- Centres a sample plate across its nest in a turntable; one works at each long edge, 16 per machine, 6,400 a year.
- Datum: nest centre and table underside; x across the plate, y along it, z up.
- Plate: edge at x = 42.74, from z = 4 to 10.1. It is lowered from above by hand.
- Table: 10 mm thick. Notches 11 mm wide at y = ±42 reach out to x = 45.6. M3 threads open downward at x = 48.5, y = ±17.
- Deck: 3.6 mm below the table, which turns over it.
- Wanted: about 1 N at each notch, so that a plate seats with a few newtons and lifts out easily.
- Meets ethanol and spilt buffer.

Opposed light forces centre the plate, and they must stay light although there is little height for a spring. I stamp one strip of 0.3 mm 301 spring steel with two fingers, each 5 mm wide. At 6,400 a year a small press tool pays.

The strip lies flat under the table and the fingers stand up through the notches. They touch the plate at about z = 7.3, near the middle of its flange, and are pushed back about 0.3 mm. Above that they lean outward, so the tips start 1 mm clear of the plate's edge and lead it in.

A finger on a rigid root would press with 3 x 190,000 x 0.01125 x 0.3 / 7.6³ = 4.4 N. The screws are therefore 25 mm away along the strip, which twists and softens the finger to an estimated 0.85 N, still to be tested. The bends have an inside radius of 1.2 mm, four thicknesses, to avoid cracks.

CAD program (FreeCAD, mm):

```python
"""Plate spring."""

import FreeCAD as App
import Part
from FreeCAD import Vector

FOIL = 0.3
PLATE = (85.48, 127.76)
TABLE_T = 10
NEST = (86.2, 128.4)
FINGER_Y = 42
SPRING_SCREW = (48.5, 17)
SIDES = (1, -1)


def bores(places, d, depth=400):
    """Holes, to be subtracted; each goes down from its place."""
    return [Part.makeCylinder(d / 2, depth, Vector(*place), Vector(0, 0, -1)) for place in places]


def bent(corners, t, radius=1):
    """The section, in XZ, of a sheet t thick that lies to the left of these corners and bends to the left;
    the inside radius is in thicknesses."""
    p = [Vector(x, 0, z) for x, z in corners]
    along = [(b - a).normalize() for a, b in zip(p, p[1:])]
    left = [Vector(-v.z, 0, v.x) for v in along]
    outer = (radius + 1) * t

    def side(depth):
        """The edges of the sheet's face at this depth from the corners."""
        r = outer - depth
        edges = []
        start = p[0] + left[0] * depth
        for c, a, b in zip(p[1:-1], left, left[1:]):
            centre = c + (a + b) * (outer / (1 + a.dot(b)))
            first, last = centre - a * r, centre - b * r
            middle = centre - (a + b).normalize() * r
            edges.append(Part.LineSegment(start, first).toShape())
            edges.append(Part.Arc(first, middle, last).toShape())
            start = last
        edges.append(Part.LineSegment(start, p[-1] + left[-1] * depth).toShape())
        return edges

    head = Part.LineSegment(p[0] + left[0] * t, p[0]).toShape()
    tail = Part.LineSegment(p[-1], p[-1] + left[-1] * t).toShape()
    return Part.Face(Part.Wire([*side(0), tail, *reversed(side(t)), head]))


root, touch = NEST[0] / 2 + 0.9, PLATE[0] / 2 - 0.4
half = FINGER_Y + 2.5
section = bent([(touch + 1.4, TABLE_T + 0.3), (touch, 7.5), (root, -FOIL), (root + 9, -FOIL)], FOIL, 4)
spring = section.translated(Vector(0, -half, 0)).extrude(Vector(0, 2 * half, 0))

gap = Part.makeBox(10, 2 * FINGER_Y - 5, 30, Vector(root + 2 - 10, -(FINGER_Y - 2.5), -15))
spring = spring.cut(gap)
for bore in bores([(SPRING_SCREW[0], s * SPRING_SCREW[1], 1) for s in SIDES], 3.2):
    spring = spring.cut(bore)

result = spring.removeSplitter()
Part.show(result)
```
